- Roof of a six-rotor crop sprayer's sealed electronics bay; sprayed and hosed. 300 a year.
- Datum: centre, nose −y, mm. Arms at 0°, 60°…; r outward, t across.
- Each arm's hinge: M3 threads at r 165 and 196, t ±16; pushes inward with 950 N. Two ears, 4.9 thick at t ±9.45, swing up through the roof, reaching in to r 185.5. The folded arm's collar reaches r 203.5.
- Wall tabs, 12 × 2, 2.8 high: r 159, t ±30 and r 172.35, t ±41 (lengthwise along r) at each arm; r 182, t ±38 at 30°, 90°…. A bead of silicone seals the walls' edges.
- M3 spacers: radius 93 at 30°, 90°…; (0, 160).
- Mast, (0, −160): four M3 on a 21 circle, on the axes. Its plug passes a 13 hole at (−20, −146).
- M4 leg screws: (±128, ±114).
- M12 battery sockets: x ±19, ±37, y 135.
- A sealed 200 lid covers the hand opening.

The plate holds six hinges against each other and closes the bay around live battery sockets, so it should be stiff in its plane and insulate. Phenolic laminate, 3 mm thick, does both. Each hinge's 950 N goes into four M3 screws: 238 N / (3 × 3 mm) = 26 MPa of bearing pressure.

It is flat, so everything is routed and drilled from one face. The outline is a hexagon, 372 mm across its flats, with its corners cut at r 202. That leaves 1.5 mm to a folded arm's collar. Two notches in each corner, 6.5 mm wide and starting at r 184.5, let the ears through with 0.8 mm at each side.

The hand opening is 172 mm, which leaves a 14 mm land under the lid's seal and 5.3 mm of laminate inside the spacers' holes. The tabs' slots are 14.4 × 2.2 mm with round ends, so a 2 mm cutter fits and the tabs' square corners clear.

The part in CadQuery (millimetres):

```python
"""Top plate."""

import math
import cadquery as cq

ARM_ANGLES = (300, 240, 180, 120, 60, 0)  # arms 1 to 6; 1 and 2 are the red nose arms, odd ones turn clockwise
SIDE_ANGLES = (30, 150, 210, 330)
NOSE, TAIL = 270, 90
PIVOT_R = 210
PLATE_T = 3
WALL_T = 2
CLEAR = {3: 3.4, 4: 4.5, 5: 5.5}
PLATE_FLAT, PLATE_CORNER, PLATE_FILLET = 186, 202, 20
WALL_R = 182
WALL_TABS = (-38, 38)
RETURN_Y, RETURN_L = 41, 24.7  # short walls beside each hinge
BACK_TABS = (-30, 30)
TAB_SLOT = (14.4, 2.2)
TRAY_SCREW_R, END_SPACER_R = 93, 160
HATCH_D = 172
SOCKET_XS, SOCKET_Y, SOCKET_D = (-37, -19, 19, 37), 135, 12  # 8 mm bullet contacts: black (male), red (female), black, red
PANEL_PLAY = 0.2
GROMMET_D, MAST_GROMMET = 13, (-20, -146)  # the hole passes the plug of the mast's lead
MAST_CIRCLE = 21
BRACKET_BACK = -50
BRACKET_SCREWS = [(x, y) for x in (-45, -14) for y in (-16, 16)]
EAR_W, EAR_GAP = 23.8, 14
TAIL_NOTCH, TAIL_NOTCH_FILLET = (-25.5, 6.5), 2.5  # each ear's notch: its inner end, from the pivot, and its width
LEG_X = 128
LEG_Y = 114


def turned(x, y, angle):
    """The point x, y turned about the origin."""
    c, s = math.cos(math.radians(angle)), math.sin(math.radians(angle))
    return (x * c - y * s, x * s + y * c)


def circle_of(d, count, start=0):
    return [turned(d / 2, 0, start + 360 * k / count) for k in range(count)]


LEGS = ((LEG_X, LEG_Y), (-LEG_X, LEG_Y), (-LEG_X, -LEG_Y), (LEG_X, -LEG_Y))
TRAY_SCREWS = circle_of(2 * TRAY_SCREW_R, 6, 30)
BASE_SCREWS = circle_of(MAST_CIRCLE, 4)
TAIL_SPACER = (0, END_SPACER_R)
MAST_SCREWS = [(x, y - END_SPACER_R) for x, y in BASE_SCREWS]
SPACERS = [*TRAY_SCREWS, TAIL_SPACER]
HINGE_SCREWS = [turned(PIVOT_R + x, y, a) for a in ARM_ANGLES for x, y in BRACKET_SCREWS]
BACK_X = PIVOT_R + BRACKET_BACK - WALL_T / 2
RETURN_X = PIVOT_R + BRACKET_BACK + RETURN_L / 2
TAB_SLOTS = [(*turned(WALL_R, t, a), a + 90) for a in (*SIDE_ANGLES, NOSE, TAIL) for t in WALL_TABS]
TAB_SLOTS += [(*turned(RETURN_X, side * RETURN_Y, a), a) for a in ARM_ANGLES for side in (-1, 1)]
TAB_SLOTS += [(*turned(BACK_X, t, a), a + 90) for a in ARM_ANGLES for t in BACK_TABS]
TOP_HOLES = {CLEAR[3]: [*HINGE_SCREWS, *SPACERS, *MAST_SCREWS], CLEAR[4]: LEGS, GROMMET_D: [MAST_GROMMET],
             SOCKET_D + PANEL_PLAY: [(x, SOCKET_Y) for x in SOCKET_XS], HATCH_D: [(0, 0)]}


def hexagon(flat):
    """A hexagonal plate with a corner on +x; flat is the distance from its centre to a side."""
    return cq.Workplane("XY").polygon(6, 2 * flat / math.cos(math.radians(30))).extrude(PLATE_T)


def plate_blank():
    return (
        hexagon(PLATE_FLAT)
        .intersect(hexagon(PLATE_CORNER).rotate((0, 0, 0), (0, 0, 1), 30))
        .edges("|Z")
        .fillet(PLATE_FILLET)
    )


def ear_notches():
    """The two notches of the arm at angle 0."""
    return (
        cq.Workplane("XY")
        .center(PIVOT_R + TAIL_NOTCH[0] / 2, 0)
        .pushPoints([(0, side * (EAR_W + EAR_GAP) / 4) for side in (-1, 1)])
        .rect(-TAIL_NOTCH[0], TAIL_NOTCH[1])
        .extrude(PLATE_T)
        .edges("|Z")
        .fillet(TAIL_NOTCH_FILLET)
    )


plate = plate_blank()
notches = ear_notches()
for angle in ARM_ANGLES:
    plate = plate.cut(notches.rotate((0, 0, 0), (0, 0, 1), angle))

for d, places in TOP_HOLES.items():
    plate = plate.pushPoints(places).circle(d / 2).cutBlind(PLATE_T)

result = (
    plate
    .pushPoints([cq.Location((x, y, 0), (0, 0, 1), angle) for x, y, angle in TAB_SLOTS])
    .slot2D(*TAB_SLOT)
    .cutBlind(PLATE_T)
)
```
